The lower body of an indoor tracked toy carries everything else; 100,000 are needed a year. From the floor midway between the axles (y rearward, z up, mm) it meets an upper body at z 36.5 with 2.3 mm screws at (±16, −26), and at z 31.5 at (21.5, 51) and (−21.5, 16.5); two 3 mm idler pins at y −33.5, z 23, each carrying 15 N at x ±47.5, with wheels from x ±32 outward; a gearbox 53.6 wide round the drive axle at y 33.5, z 23, with a key round each shaft, 7 wide at its foot and widening 3° a side, that fills a slot in the lower body's side up to the rim; a board at z 23.5 with screws at (±19, −6.5); a switch at z 11.3 with screws at (±7.5, 33.5); a 0.9 mm aerial wire clipped along the sides at x ±24.4, z 26.7; and four AAA cells, loaded from below through a door screwed at y −44.8. A bumper slide at z 33.8 to 36.3, 17 wide but 13 in the nose at y −53, moves 3 mm against a spring seated at y −35.5, then passes on 60 N; a reversed cell must not make contact.

I mould it in ABS as an open tub with 1.5 mm walls and 1° of draft, so most features lie in the opening direction. The battery bay is sunk in from below, and its roof carries the board's bosses. The screws are driven up wells whose towers stand inside.

The idler bores lie across the mould and need a slide each. Each pin has a 2.97 mm bore 16 mm deep, because 15 N acts 15.8 mm outside the boss and tries to lever it out. Below the bumper slide's slot the nose is 2.2 mm thick, to help take the 60 N. A slotted wall guides the slide, and a ramped post takes over its spring.

Ribs with a lead-in centre the gearbox. In the bay, two ribs 5.5 mm apart stand about 0.5 mm proud of each plus contact: a cell's pip passes between them, its flat minus end doesn't. The switch's knob works in a dished slot in the floor.

The part in FreeCAD (millimetres):

```python
"""Lower hull."""

import math
import FreeCAD as App
import Part
from FreeCAD import Vector

WALL = 1.5
DRAFT, PIN_DRAFT, RIB_DRAFT = 1, 0.7, 0.5
WINDOW_DRAFT = 3  # of a deep window's edges, along which the mould's halves shut on each other
CORNER_R, ROOT_R = WALL / 2, 0.4  # inside corners between walls, and at the roots of ribs
SLOPE = math.tan(math.radians(DRAFT))
GRIP = 0.01  # of its diameter, by which a hole in ABS is smaller than the pin pressed into it
BOSS_D = 5
CLEAR_D = 2.5
WELL_D = 5.2
SMALL_BOSS_D = 4
SMALL_PILOT_D = 1.6
AXLE_Y, AXLE_Z, AXLE_D, TRACK_X = 33.5, 23, 3, 47.5
WHEEL_HALF = 15.5
HUB_D = 6.4
IDLER_PIN_END = 16
FLOOR_Z = 4
SEAM_Z = 36.5
NOSE_Y = -53
TAIL_Y = 58.5
NOSE_HALF, TAIL_HALF, NOSE_R, TAIL_R = 27.3, 29.3, 11.5, 7
HULL_PLAN = [(NOSE_HALF, NOSE_Y), (NOSE_HALF, -21.5), (TAIL_HALF, 12), (TAIL_HALF, TAIL_Y)]
SKID, SKID_X = [(-41, FLOOR_Z), (-46.5, FLOOR_Z), (-50.4, 7.8), (-50.5, 10), (-41, 10)], (10.6, 18.7)
HULL_SCREWS = [(16, -26, SEAM_Z), (-16, -26, SEAM_Z), (21.5, 51, 31.5), (-21.5, 16.5, 31.5)]  # x, y and the height of the joint
NOSE_WALL, TOWER_WALL = 2.2, 1.3  # behind the bumper, and round a screw's well
KEY_HALF = 3.5  # the gear case's key in the hull's side
CASE_RIBS, CASE_RIB_TOP = (-16, 5), 21  # the ribs that centre the gearbox: their y from the axle, reversed on the right side, and the z of their tops
BAY_HALF, BAY_FRONT, BAY_REAR, BAY_TOP = 25, -40.5, 9.1, 16.7
CELL_PITCH = 12.5
CELL_Z = 11.3
CELL_X = [(k - 1.5) * CELL_PITCH for k in range(4)]
CONTACT_SHEET = 0.38
BRIDGE_TOP = -2.4
GUARD_X, GUARD_PROUD = (2.75, 4.15), 0.5  # ribs beside each plus contact: the cell's pip (3.8 x 0.8 high) passes, its flat minus end doesn't
TAB_HALF = 1.7
TAB_SLOT = 0.5
DOOR_SCREW_Y, DOOR_EAR_Z, DOOR_EAR_HALF, DOOR_SEAT_Z = -44.8, 8.3, 3.2, 7
DOOR_SCREW_LENGTH = 12
NECK_LENGTH = 7
KEEPER_D = 4.4
KEEPER_THICK = 0.5
DOOR_TAB_X = 7
DOOR_TAB_HALF = 2.5
DOOR_TAB_Z = 7.3
BOARD_Y = -6.5
BOARD_Z = 23.5
BOARD_HOLE_X = 19
AERIAL_X, AERIAL_Z, AERIAL_D, AERIAL_CLIPS = 24.4, 26.7, 0.9, [(1, -39), (-1, -39), (-1, 3)]  # side and y of each clip
SWITCH_Z = 11.3
SWITCH_HOLE_X = 7.5
SWITCH_TRAVEL = 3
CASE_FACE = 26.8
SLIDER_Z = (33.8, 36.3)
SLIDER_HALF = 8.5
SLIDER_NECK = 6.5
SLIDER_PLAY = 0.25
SPRING_POST_Y = -35.5
SPRING_POST_HALF = 1
# the planes XY, XZ and YZ, with heights along z, -y and x
PLAN, FRONT, SIDE = App.Rotation(), App.Rotation(Vector(1, 0, 0), 90), App.Rotation(Vector(1, 1, 1), 120)
SIDES = (1, -1)  # the robot's left (+x) and right


def flipped(points, side=-1):
    return [(side * p[0], *p[1:]) for p in points]


def both(points):
    """A half outline, and its mirror image after it."""
    return list(points) + flipped(points)[::-1]


def rect(x0, x1, y0, y1, r=0):
    return [(x0, y0, r), (x1, y0, r), (x1, y1, r), (x0, y1, r)]


def contour(plane, points, height, inset=0.0):
    """The closed outline through corners (x, y) or (x, y, radius), moved inward by inset, at a height over the plane."""
    corners = [Vector(p[0], p[1], 0) for p in points]
    sense = math.copysign(1, sum(a.cross(b).z for a, b in zip(corners, corners[1:] + corners[:1])))
    runs = []
    for k, point in enumerate(points):
        come = (corners[k] - corners[k - 1]).normalize()
        go = (corners[(k + 1) % len(corners)] - corners[k]).normalize()
        corner = corners[k] + Vector(0, 0, sense).cross(come + go) * (inset / (1 + come.dot(go)))
        if len(point) > 2 and point[2]:
            turn = math.atan2(come.cross(go).z, come.dot(go))
            r = max(point[2] - inset * sense * math.copysign(1, turn), 0.2)
            reach = r * math.tan(abs(turn) / 2)
            middle = corner + (go - come).normalize() * (r / math.cos(turn / 2) - r)
            runs.append([corner - come * reach, middle, corner + go * reach])
        else:
            runs.append([corner])
    edges = []
    for run, after in zip(runs, runs[1:] + runs[:1]):
        if len(run) > 1:
            edges.append(Part.Arc(*run).toShape())
        edges.append(Part.LineSegment(run[-1], after[0]).toShape())
    wire = Part.Wire(edges)
    wire.Placement = App.Placement(plane.multVec(Vector(0, 0, height)), plane)
    return wire


def prism(plane, points, start, end, draft=DRAFT, inset=0.0):
    """The outline at height start, narrowing by the draft up or down to end."""
    foot = contour(plane, points, start, inset)
    if not draft:
        return Part.Face(foot).extrude(plane.multVec(Vector(0, 0, end - start)))
    tip = contour(plane, points, end, inset + abs(end - start) * math.tan(math.radians(draft)))
    return Part.makeLoft([foot, tip], True, True)


def peg(plane, at, d, start, end, draft=PIN_DRAFT):
    """A round of diameter d at height start, narrowing by the draft up or down to end."""
    height = abs(end - start)
    if draft:
        body = Part.makeCone(d / 2, d / 2 - height * math.tan(math.radians(draft)), height)
    else:
        body = Part.makeCylinder(d / 2, height)
    turn = plane if end > start else plane * App.Rotation(Vector(1, 0, 0), 180)
    body.Placement = App.Placement(plane.multVec(Vector(at[0], at[1], start)), turn)
    return body


def cut(part, *tools):
    return part.cut(tools).removeSplitter()


def join(part, *bodies):
    return part.fuse(bodies).removeSplitter()


def middle_parameter(edge):
    return edge.getParameterByLength(edge.Length / 2)


def inside_corners(shape, turn=1):
    """The edges along which two faces of a shape meet in a hollow corner of over 45 degrees; with turn -1, in a ridge."""
    sides = {}
    for face in shape.Faces:
        surface = face.Surface
        for edge in face.Edges:
            if edge.Degenerated:
                continue
            t = middle_parameter(edge)
            at = edge.valueAt(t)
            along = (edge.valueAt(t + 1e-4) - at).normalize()
            if edge.Orientation == "Reversed":
                along = along * -1
            normal = face.normalAt(*surface.parameter(at))
            sides.setdefault(edge.hashCode(), []).append((normal, along, edge))
    return [pair[0][2] for pair in sides.values() if len(pair) == 2 and turn * pair[1][0].cross(pair[0][0]).dot(pair[0][1]) > 0.7]


def cove(part, radius, where):
    """Rounds the inside corners of the part that where picks by their middles."""
    return part.makeFillet(radius, [edge for edge in inside_corners(part) if where(edge.valueAt(middle_parameter(edge)))])


def blend(part, radius, *bodies):
    """Joins ribs, bosses or walls to the part, with rounded roots."""
    solids = [solid for body in bodies for solid in body.Solids]
    return cove(join(part, *bodies), radius, lambda at: any(solid.isInside(at, 0.001, True) for solid in solids))


def rounded(room, radius):
    """A room with its edges rounded, but for those of its mouth, which faces down."""
    mouth = room.BoundBox.ZMin
    return room.makeFillet(radius, [edge for edge in inside_corners(room, turn=-1) if edge.CenterOfMass.z > mouth + 0.1])


def bore(plane, at, d, start, end, draft=PIN_DRAFT):
    """A cored hole of diameter d at half its depth, with a lead-in at start."""
    mouth = d + abs(end - start) * math.tan(math.radians(draft))
    lead_in = peg(plane, at, mouth + 0.6, start, start + math.copysign(0.4, end - start), 45)
    return peg(plane, at, mouth, start, end, draft).fuse(lead_in).removeSplitter()


def foot(at, d, z):
    """The flare with which a round of diameter d stands on a floor at height z."""
    r, hollow, low = d / 2 + CORNER_R, CORNER_R + 0.01, -CORNER_R - 0.3
    diagonal = hollow * math.sqrt(0.5)
    top, rim = Vector(r - hollow, 0, 0), Vector(r, 0, -hollow)
    arc = Part.Arc(top, Vector(r - diagonal, 0, -diagonal), rim).toShape()
    rest_of_it = Part.makePolygon([rim, Vector(r, 0, low), Vector(0, 0, low), Vector(0, 0, 0), top])
    profile = Part.Face(Part.Wire([arc] + rest_of_it.Edges))
    return profile.revolve(Vector(0, 0, 0), Vector(0, 0, 1), 360).translated(Vector(at[0], at[1], z + CORNER_R))


def tub(wall=0.0):
    """The lower hull's body; with wall, the room inside it."""
    run, high = SLOPE * (SEAM_Z - FLOOR_Z), 2 * SEAM_Z - FLOOR_Z
    plan = both([(NOSE_HALF, NOSE_Y - 5), *HULL_PLAN[1:-1], (TAIL_HALF, TAIL_Y + 5)])
    profile = [(NOSE_Y - run, high), (NOSE_Y + run, FLOOR_Z, NOSE_R), (TAIL_Y - run, FLOOR_Z, TAIL_R), (TAIL_Y + run, high)]
    return prism(PLAN, plan, SEAM_Z + bool(wall), 0, inset=wall).common(prism(SIDE, profile, -40, 40, 0, wall)).Solids[0]


def door_ear(play=0.0):
    half = DOOR_EAR_HALF + play
    return both([(half, BAY_FRONT + 1), (half, DOOR_SCREW_Y - half, half - 0.2)])


def door_tab_slot(beyond=0.0):
    """The way of a door's tab through the bay's rear wall."""
    return rect(DOOR_TAB_X - DOOR_TAB_HALF - 0.3, DOOR_TAB_X + DOOR_TAB_HALF + 0.3, BAY_REAR - 1, BAY_REAR + WALL + 0.4 + beyond)


def screw_well(x, y, z, grow=0.0):
    """The well that a hull screw is driven up; grown, the tower round it."""
    return peg(PLAN, (x, y), WELL_D + 2 * grow, z - WALL + grow, FLOOR_Z - 1, -RIB_DRAFT)


def underside_pockets():
    """What is sunk into the hull from below: bay, screw wells, the door's ear and tabs, and the hollows under the idler pins."""
    bay = prism(PLAN, rect(-BAY_HALF, BAY_HALF, BAY_FRONT, BAY_REAR), BAY_TOP, FLOOR_Z - 1, -DRAFT)
    ear = prism(PLAN, door_ear(0.25), FLOOR_Z - 1, DOOR_EAR_Z)
    pockets = [rounded(bay, CORNER_R), ear, *(rounded(screw_well(*at), ROOT_R) for at in HULL_SCREWS)]
    for side in SIDES:
        hollow = rect(IDLER_PIN_END - 0.3, BAY_HALF - 0.5, -AXLE_Y - 1.7, -AXLE_Y + 1.7)
        pockets.append(rounded(prism(PLAN, flipped(hollow, side), BAY_TOP - 1, AXLE_Z - AXLE_D), CORNER_R))
        pockets.append(prism(PLAN, flipped(door_tab_slot(), side), FLOOR_Z - 1, DOOR_TAB_Z, 0))
    return pockets


def rim_notches():
    """Slots in the hull's rim for the gear cases' keys and the slider's neck."""
    keys = [prism(SIDE, case_key(AXLE_Y, AXLE_Z, SEAM_Z + 1), side * 26, side * 31, 0, -0.1) for side in SIDES]
    neck = rect(-SLIDER_NECK - SLIDER_PLAY, SLIDER_NECK + SLIDER_PLAY, NOSE_Y - 1, NOSE_Y + 3)
    return [*keys, prism(PLAN, neck, SEAM_Z + 1, SLIDER_Z[0] - 0.1)]


def case_key(x, axle, top):
    """The gear case's key, which fills a slot of the hull round the half shaft."""
    round_end, mouth = KEY_HALF - 0.2, KEY_HALF + (top - axle + KEY_HALF) * math.tan(math.radians(WINDOW_DRAFT))
    return [(x - KEY_HALF, axle - KEY_HALF, round_end), (x + KEY_HALF, axle - KEY_HALF, round_end), (x + mouth, top), (x - mouth, top)]


roof, rest, hub, guide = BAY_TOP + WALL, SLIDER_Z[0] - 0.1, TRACK_X - WHEEL_HALF - 0.3, SLIDER_HALF + SLIDER_PLAY
room, idler, door_screw = tub(WALL), (-AXLE_Y, AXLE_Z), (0, DOOR_SCREW_Y)
relief_end, screw_end = DOOR_SEAT_Z + NECK_LENGTH + 0.2, DOOR_SEAT_Z + DOOR_SCREW_LENGTH
seat = [(-AXLE_Y - 3.3, BAY_TOP), (-AXLE_Y + 3.3, BAY_TOP), (-AXLE_Y + 3.1, AXLE_Z + 3.1, 3), (-AXLE_Y - 3.1, AXLE_Z + 3.1, 3)]

# the shell, with two skids under its nose
part = join(tub(), *(prism(SIDE, SKID, -25, 25, 0).common(prism(PLAN, flipped(rect(*SKID_X, -55, -35), side), 11, FLOOR_Z, 3)) for side in SIDES))
part = cut(part, room)

# housings of the bay and the door's ear, the nose's thicker wall and seats of the idler pins, with the room's corners rounded
inside = [prism(PLAN, rect(-30, 30, BAY_FRONT - WALL, BAY_REAR + WALL), roof, FLOOR_Z, -DRAFT)]
inside += [prism(PLAN, rect(-30, 30, NOSE_Y - 1, NOSE_Y + NOSE_WALL), rest, FLOOR_Z, -DRAFT)]
inside += [peg(PLAN, door_screw, 2 * (DOOR_EAR_HALF + 1.6), DOOR_EAR_Z + WALL + 0.2, FLOOR_Z, -DRAFT)]
for side in SIDES:
    block = prism(PLAN, rect(side * (IDLER_PIN_END - 1.8), side * 30, -40, -25), BAY_TOP, 30)
    inside.append(prism(SIDE, seat, 0, side * 28, 0).common(block))
part = join(part, *(body.common(tub(0.4)) for body in inside))
part = cove(part, CORNER_R, lambda at: at.z < rest - 0.1 and room.isInside(at, 0.001, True))

# towers round the screws' wells; those in front flare onto the bay's roof
for x, y, z in HULL_SCREWS:
    tower = screw_well(x, y, z, TOWER_WALL).common(tub(0.4))
    if y < BAY_REAR:
        part = join(part, tower, foot((x, y), WELL_D + 2 * TOWER_WALL + 0.3, roof))
    else:
        part = blend(part, CORNER_R, tower)

# slotted ribs that clip the aerial
for side, y in AERIAL_CLIPS:
    clip = prism(PLAN, rect(side * (AERIAL_X - 1.6), side * 30, y - 0.6, y + 0.6), BAY_TOP, AERIAL_Z + 1.6, RIB_DRAFT)
    part = blend(part, ROOT_R, clip.common(tub(0.4)))
    slot = rect(AERIAL_X - AERIAL_D / 2, AERIAL_X + AERIAL_D / 2, y - 1, y + 1)
    part = cut(part, prism(PLAN, flipped(slot, side), AERIAL_Z - AERIAL_D / 2, AERIAL_Z + 2, -RIB_DRAFT))

# ribs that centre the gearbox, with a lead-in on top
rib = [(CASE_FACE + 0.05, FLOOR_Z + 1), (CASE_FACE + 0.19, CASE_RIB_TOP - 2), (CASE_FACE + 1, CASE_RIB_TOP), (28.2, CASE_RIB_TOP), (28.2, FLOOR_Z + 1)]
for side, y in ((side, AXLE_Y + side * along) for side in SIDES for along in CASE_RIBS):
    slab = prism(PLAN, rect(-30, 30, y - 0.7, y + 0.7), FLOOR_Z, SEAM_Z, RIB_DRAFT)
    part = join(part, prism(FRONT, flipped(rib, side), -y - 1, -y + 1, 0).common(slab))

# the slider's guide, the spring's ramped post with its rib, and the rest under the slider's tail
part = blend(part, CORNER_R,
             prism(PLAN, rect(-guide - WALL, guide + WALL, SPRING_POST_Y - 0.17, SPRING_POST_Y + 1.8), BAY_TOP, SLIDER_Z[1], RIB_DRAFT),
             prism(PLAN, rect(-0.7, 0.7, SPRING_POST_Y + 1, SPRING_POST_Y + 7), BAY_TOP, rest - 1, RIB_DRAFT))
part = cut(part, prism(PLAN, rect(-guide, guide, SPRING_POST_Y - 1, SPRING_POST_Y + 3), SLIDER_Z[1], rest))
post = [(SPRING_POST_Y + y, z) for y, z in ((-0.01, rest), (0.02, SEAM_Z + 0.7), (1, SEAM_Z + 2), (1.55, SEAM_Z + 2), (1.6, rest))]
part = join(part, prism(SIDE, post, -3, 3, 0).common(prism(PLAN, rect(-SPRING_POST_HALF, SPRING_POST_HALF, -40, -30), rest, 40, RIB_DRAFT)))
part = blend(part, ROOT_R, prism(PLAN, rect(-4, 4, BAY_REAR - 0.75, BAY_REAR + WALL - 0.5), BAY_TOP + 1, rest, RIB_DRAFT))

# bosses of the door, board, switch and idlers, and ribs under the board
part = join(part, peg(PLAN, door_screw, BOSS_D + 0.2, DOOR_EAR_Z, screw_end + 2),
            prism(PLAN, rect(-2.2, 2.2, DOOR_SCREW_Y, BAY_FRONT - 0.5), DOOR_EAR_Z, roof - 0.1))
for side in SIDES:
    part = blend(part, CORNER_R, peg(PLAN, (side * BOARD_HOLE_X, BOARD_Y), BOSS_D, BAY_TOP, BOARD_Z),
                 peg(PLAN, (side * SWITCH_HOLE_X, AXLE_Y), SMALL_BOSS_D + 0.2, FLOOR_Z + 1, SWITCH_Z),
                 peg(SIDE, idler, HUB_D, side * (NOSE_HALF - 0.8), side * hub, DRAFT),
                 prism(PLAN, rect(-2, 2, BOARD_Y + side * 11.4, BOARD_Y + side * 12.6), BAY_TOP, BOARD_Z, RIB_DRAFT))

# the bay with dividers between the cells, the other pockets, guards of the plus contacts, and seats and slots for the contacts
bay, *pockets = underside_pockets()
part = cut(part, bay)
part = blend(part, CORNER_R, *(prism(PLAN, rect(k * CELL_PITCH - 0.7, k * CELL_PITCH + 0.7, BAY_FRONT + 1.6, BAY_REAR - 1.6), BAY_TOP + 0.5, 10) for k in (-1, 0, 1)))
part = cut(part, *pockets, *rim_notches())
# flat seats on the floor for the door's tabs
part = cut(part, *(prism(PLAN, flipped(door_tab_slot(CORNER_R), side), FLOOR_Z + WALL, DOOR_TAB_Z, 0) for side in SIDES))
for k, x in enumerate(CELL_X):
    wall, inward = ((BAY_REAR, -1), (BAY_FRONT, 1))[k % 2]
    depth = wall - inward * 0.6, wall + inward * (CONTACT_SHEET + GUARD_PROUD + 0.05)
    part = join(part, *(prism(PLAN, rect(x + side * GUARD_X[0], x + side * GUARD_X[1], *depth), BAY_TOP + 0.5, CELL_Z + BRIDGE_TOP + 0.3, RIB_DRAFT) for side in SIDES))
part = cut(part, *(prism(PLAN, rect(x - GUARD_X[0] + 0.05, x + GUARD_X[0] - 0.05, y, y + 1), BAY_TOP, BAY_TOP - 1, 0) for x in CELL_X for y in (BAY_FRONT, BAY_REAR - 1)))
tabs = [rect(x - TAB_HALF - 0.1, x + TAB_HALF + 0.1, y, y + TAB_SLOT) for x in CELL_X for y in (BAY_FRONT, BAY_REAR - TAB_SLOT)]
part = cut(part, *(prism(PLAN, tab, BAY_TOP - 0.5, roof + 0.01, 0) for tab in tabs))

# the door screw's pilot, its relief and its washer's seat; other holes, and the dished slot of the switch's knob
part = cut(part, bore(PLAN, door_screw, SMALL_PILOT_D, relief_end, screw_end + 0.7), peg(PLAN, door_screw, CLEAR_D, DOOR_EAR_Z, relief_end),
           peg(PLAN, door_screw, KEEPER_D + 0.3, DOOR_EAR_Z, DOOR_EAR_Z + KEEPER_THICK + 0.05))
part = cut(part, *(peg(PLAN, (x, y), CLEAR_D, z, z - 2, 0) for x, y, z in HULL_SCREWS))
for side in SIDES:
    part = cut(part, bore(PLAN, (side * BOARD_HOLE_X, BOARD_Y), SMALL_PILOT_D, BOARD_Z, roof),
               bore(PLAN, (side * SWITCH_HOLE_X, AXLE_Y), SMALL_PILOT_D, SWITCH_Z, FLOOR_Z + 1.2),
               bore(SIDE, idler, AXLE_D * (1 - GRIP), side * hub, side * (IDLER_PIN_END - 0.3), 0))
slot = rect(-1.7 - SWITCH_TRAVEL / 2, 1.7 + SWITCH_TRAVEL / 2, AXLE_Y - 1.8, AXLE_Y + 1.8)
part = cut(part, prism(PLAN, slot, FLOOR_Z + WALL, FLOOR_Z, -DRAFT), prism(PLAN, slot, FLOOR_Z + WALL - 0.5, FLOOR_Z, -60))

result = part
Part.show(result)
```
